A motor drive board hangs under a sloping aluminium web inside a leg cycle. It needs a cover that keeps out vertical drips (IPX1) yet lets up to 5 W of warmth and all its leads out.

Datum: the web's inner face under the board's centre; y runs down the 61° slope, z away from the web.

- Board: 70 x 110 x 1.6 mm on M3 standoffs 8 mm high, at x = ±31, y = -51 and 37.
- Power, motor, button and USB plugs sit along the lower edge, up to 34 mm either side of the middle; keep them clear to z = 30.
- Two sensor plugs stand upright at x = ±9, y = -48, and are plugged in with the cover on.
- A foam gasket, 3 mm thick, lies on the web round the upper end and both sides; it seals when squeezed by a third.
- Side plates stand 80 mm apart. A motor leaves at least 60 mm of depth.
- 20 a year.

Since the web slopes, the cover's large face overhangs and looks downward. Water falling straight down cannot enter openings there, so I close the upper end completely and put every opening in that face or the lower end.

Sintered PA12 makes the box, posts and slots in one piece without a mould. Walls are 2 mm. The inside is 72 x 112 mm, 1 mm clear of the board all round, and the outside is 76 mm wide, 2 mm clear of each side plate.

The rim starts 2 mm from the web, which squeezes the gasket by a third. Four posts press the board onto its standoffs; their deep counterbores leave 2.8 mm under the screw heads, so M3 x 8 screws are long enough.

The lower end has a 70 x 31 mm opening for the plugs. A 44 x 22 mm window serves the upright sensor plugs, below a lip that stands 6 mm out and sheds water from the upper end. Eleven 3 mm slots let warm air out.

The part in build123d (millimetres):

```python
"""Board cover. It hangs under the rear web, drip-proof to IPX1: its upper end, toward -y, is shut, and all its openings face downward."""

from build123d import *

UP = (Align.CENTER, Align.CENTER, Align.MIN)
CLEAR = {3: 3.4, 4: 4.5, 5: 5.5, 6: 6.6}  # ISO 273 clearance holes
BOARD = (70, 110)
BOARD_T = 1.6
STANDOFF = 8
BOARD_HOLES = [(x, y) for x in (-31, 31) for y in (-51, 37)]
COVER_H, COVER_WALL, COVER_PLAY, POST_D, POST_FLOOR = 42, 2, 1, 8.5, 2.8
COVER_RIM = 2
PLUG_WAY = (70, 31)  # width and height, in the cover's lower end; it passes the USB plug's body
SOCKET_WINDOW, DRIP_LIP = (44, 22), 6  # in the cover's overhanging face, under a lip that sheds what falls on its closed upper end
VENT, VENT_PITCH, VENTS, VENTS_AT = (44, 3), 7, 11, 8
BOARD_CORNER = 3
COVER_ROOM = [size + 2 * COVER_PLAY for size in BOARD]

room, floor = COVER_ROOM, STANDOFF + BOARD_T
with BuildPart() as cover:
    with BuildSketch(Plane.XY.offset(COVER_RIM)):
        RectangleRounded(room[0] + 2 * COVER_WALL, room[1] + 2 * COVER_WALL, BOARD_CORNER + COVER_WALL)
    extrude(amount=COVER_H - COVER_RIM)
    fillet(cover.edges().group_by(Axis.Z)[-1], COVER_WALL)
    with BuildSketch():
        RectangleRounded(*room, BOARD_CORNER)
    extrude(amount=COVER_H - COVER_WALL, mode=Mode.SUBTRACT)
    with Locations((0, -room[1] / 2, COVER_H - COVER_WALL)):  # drip lip
        Box(room[0] - 2 * BOARD_CORNER, COVER_WALL, COVER_WALL + DRIP_LIP, align=(Align.CENTER, Align.MAX, Align.MIN))
    with Locations(*[(x, y, floor) for x, y in BOARD_HOLES]):  # posts that press the board onto its standoffs
        Cylinder(POST_D / 2, COVER_H - floor - 1, align=UP)
    with Locations(*[(x, y, COVER_H) for x, y in BOARD_HOLES]):
        CounterBoreHole(CLEAR[3] / 2, 3, COVER_H - floor - POST_FLOOR)
    with Locations((0, room[1] / 2, 0)):
        Box(PLUG_WAY[0], 3 * COVER_WALL, PLUG_WAY[1], align=UP, mode=Mode.SUBTRACT)
    with BuildSketch(Plane.XY.offset(COVER_H)):  # the sockets' window and the vents
        with Locations((0, -BOARD[1] / 2)):
            RectangleRounded(*SOCKET_WINDOW, BOARD_CORNER, align=(Align.CENTER, Align.MIN))
        with Locations((0, VENTS_AT)):
            with GridLocations(0, VENT_PITCH, 1, VENTS):
                SlotOverall(*VENT)
    extrude(amount=-COVER_WALL, mode=Mode.SUBTRACT)

result = cover.part
```
